Needed: the lever by which a tie rod turns a front wheel of a delivery robot. The datum is the kingpin axis, x to the rear, y outboard.

- It bolts under a flat knuckle face that spans x ±22 and y −20 to +10 mm. At y = +10 a wall runs down past the face.
- The knuckle has M6 threads at (0, 0) and (±14, −12), and 5 mm dowels at (±15, 2).
- The tie rod's ball joint has an M8 stud at (95, −21). The ball's centre lies 13 mm above the plane of the knuckle face.
- The rod pushes or pulls with up to 480 N, roughly along y, before an overload clutch slips.
- Left and right knuckles are mirror images.
- Spray, grit and salt.
- 120 a year, half for each side.

A flat plate can be turned over, so one shape serves both sides. It is laser-cut from 6 mm mild steel, tumbled and black zinc plated against the wet.

The three screws have 6.6 mm holes. The dowels carry the position: one sits in a round 5 mm hole, the other in a slot 5.06 × 6 mm, so their spacing needn't match exactly. The laser holds only about ±0.1 mm and the zinc narrows a hole, so it cuts these two 0.3 mm small. After plating, the round one is reamed to 5 mm H7 and the slot milled to size; grease at assembly keeps their bare walls from rusting. The ball stud has an 8.1 mm hole.

The outboard edge stops at y = 9.5, 0.5 mm short of the knuckle's wall. The plate is 30.5 mm wide under the knuckle and tapers toward the ball. At the screw and dowel holes nearest the ball, 480 N × 80.5 mm gives 39 N·m and about 55 MPa. The raised ball also twists the arm, which adds about 30 MPa of shear. S235 has ample reserve for both.

CAD program (CadQuery, mm):

```python
"""Steering arm. About the kingpin; the ball stands inboard of it, for the Ackermann angle."""

import cadquery as cq

KNUCKLE_HALF = 22
KNUCKLE_Y0 = 107
KINGPIN_Y = 127
LEVER_L = 95
LEVER_T = 6
LEVER_SCREWS = (14, 115)
OUTER_BALL_Y = 106
BALL_HOLE = 8.1
LEVER_DOWEL = (5, 12)
LEVER_DOWELS = (15, 129)
CLEAR = {3: 3.4, 4: 4.5, 5: 5.5, 6: 6.6, 8: 9}
SLOT_PLAY, SLOT_TRAVEL = 0.06, 1  # a dowel's slot is so much wider and longer than the dowel


def outline(points, thickness):
    """A plate through points; the third number rounds that corner."""
    plate = cq.Workplane("XY").polyline([p[:2] for p in points]).close().extrude(thickness)
    for x, y, r in points:
        plate = plate.edges(cq.selectors.NearestToPointSelector((x, y, thickness / 2))).fillet(r)
    return plate


def both(value):
    return -value, value


LEVER_PINS = [(x, LEVER_DOWELS[1] - KINGPIN_Y) for x in both(LEVER_DOWELS[0])]

ball, back = OUTER_BALL_Y - KINGPIN_Y, KNUCKLE_Y0 - KINGPIN_Y
screws = [(x, LEVER_SCREWS[1] - KINGPIN_Y) for x in both(LEVER_SCREWS[0])]

arm = outline([(-KNUCKLE_HALF - 1, back - 1, 5), (KNUCKLE_HALF + 18, back - 1, 30), (LEVER_L + 11, ball - 12, 10), (LEVER_L + 11, ball + 10, 10),
               (KNUCKLE_HALF, 9.5, 20), (-KNUCKLE_HALF - 1, 9.5, 5)], LEVER_T)
arm = (
    arm.faces(">Z").workplane(origin=(0, 0, LEVER_T))
    .pushPoints([(0, 0), *screws]).hole(CLEAR[6])
    .pushPoints([(LEVER_L, ball)]).hole(BALL_HOLE)
    .pushPoints(LEVER_PINS[:1]).hole(LEVER_DOWEL[0])
    # Clocks the arm, which the other dowel centres; it points along x, toward that centre.
    .pushPoints(LEVER_PINS[1:]).slot2D(LEVER_DOWEL[0] + SLOT_TRAVEL, LEVER_DOWEL[0] + SLOT_PLAY).cutThruAll()
)

result = arm
```
